Painted metal plates turn against each other by hand in the joints of a folding net frame, and a disc between them has to give steady friction of at least 1.5 N m and protect the paint. The plates meet over a flat round face 40 mm across, centred on an M6 screw that clamps these 4 mm plates with 660 N through disc springs 12.5 mm across; up to 3 mm may lie between two plates for each disc. Six go into every robot, one in each of the two lower joints and two, face to face, in each of the two upper ones, so 18,000 are needed a year.

Friction that holds the joint must not stick or squeal, so the disc is acetal, which slides evenly on paint and needs no grease. In the upper joints, though, two discs could slide on each other, and acetal on acetal tends to squeal. So a single disc 4 mm thick takes the place of each of these pairs, well within the 6 mm that two discs may take. The net frame's designer is asked to fit one there instead of two discs of 2 mm; it fills the same gap, so no plate has to move. A robot has two discs of 2 mm and two of 4 mm, so 6,000 of each are needed a year. Each is as wide as the 40 mm face, and its 6.6 mm bore keeps it centred on the screw.

On a plain disc under even pressure the mean friction radius would be 13.6 mm. At a friction coefficient of 0.2 that gives 660 x 0.2 x 0.0136 = 1.8 N m. But the springs press close to the screw, and the plates bend more than the acetal gives. If the force spreads at 30 degrees through a plate, it reaches a plain disc over a circle of only 17 mm, with a mean radius of 6.3 mm: 660 x 0.2 x 0.0063 = 0.8 N m, about half of the 1.5 N m needed.

So the disc has, in both thicknesses, a recess 28 mm across and 0.2 mm deep in the middle of one face. That face bears at least 14 mm from the screw's axis, on 641 mm² at a mean of 1.0 MPa, little for acetal, so it should hardly creep and the springs keep their force. That gives at least 660 x 0.2 x 0.014 = 1.8 N m, to be confirmed on painted plates. On the flat face the force takes nearly the same way, since the acetal at the recess has nothing behind it; a mean radius of 11.4 mm is enough there for 1.5 N m. The program below draws the 2 mm disc, and with DISC_T at 4 the other one.

A thickness of 2 mm is stiff enough to handle and keeps the lower joints narrow. The outline is a plain ring, cut from sheet by laser, with no mould to pay for and no right or wrong side in assembly. The recess has to be milled or turned afterwards, and may face either way.

CAD program (build123d, mm):

```python
"""Pivot disc."""

from build123d import *

CLEAR = {2: 2.4, 2.2: 2.4, 2.5: 2.9, 2.9: 3.2, 3: 3.4, 3.5: 3.9, 4: 4.5, 5: 5.5, 6: 6.6, 8: 9}
JOINT_R = 20
DISC_T = 2  # for the lower joints; 4 for the upper ones
RECESS_D, RECESS_DEPTH = 28, 0.2  # keeps the plates' pressure away from the screw, where it would give little friction torque


def outline(points, plane=Plane.XY):
    """A sketch through (x, y) corners; a third number rounds that corner."""
    area = sum(a[0] * b[1] - a[1] * b[0] for a, b in zip(points, [*points[1:], points[0]]))
    with BuildSketch(plane) as sketch:
        Polygon(*[p[:2] for p in (points if area > 0 else points[::-1])], align=None)
        for x, y, *r in points:
            if r:
                fillet(sketch.vertices().sort_by_distance((x, y, 0))[0], r[0])
    return sketch.sketch


def turn(profile, at=(0, 0), mode=Mode.ADD):
    """Revolves (r, z) corners about an upright axis."""
    revolve(outline(profile, Plane((*at, 0), (1, 0, 0), (0, -1, 0))), Axis((*at, 0), (0, 0, 1)), mode=mode)


def tube_piece(d, wall, length):
    turn([(d / 2 - wall, 0), (d / 2, 0), (d / 2, length), (d / 2 - wall, length)])


with BuildPart() as disc:
    tube_piece(2 * JOINT_R, JOINT_R - CLEAR[6] / 2, DISC_T)
    turn([(0, DISC_T - RECESS_DEPTH), (RECESS_D / 2, DISC_T - RECESS_DEPTH), (RECESS_D / 2, DISC_T), (0, DISC_T)], mode=Mode.SUBTRACT)

result = disc.part
```
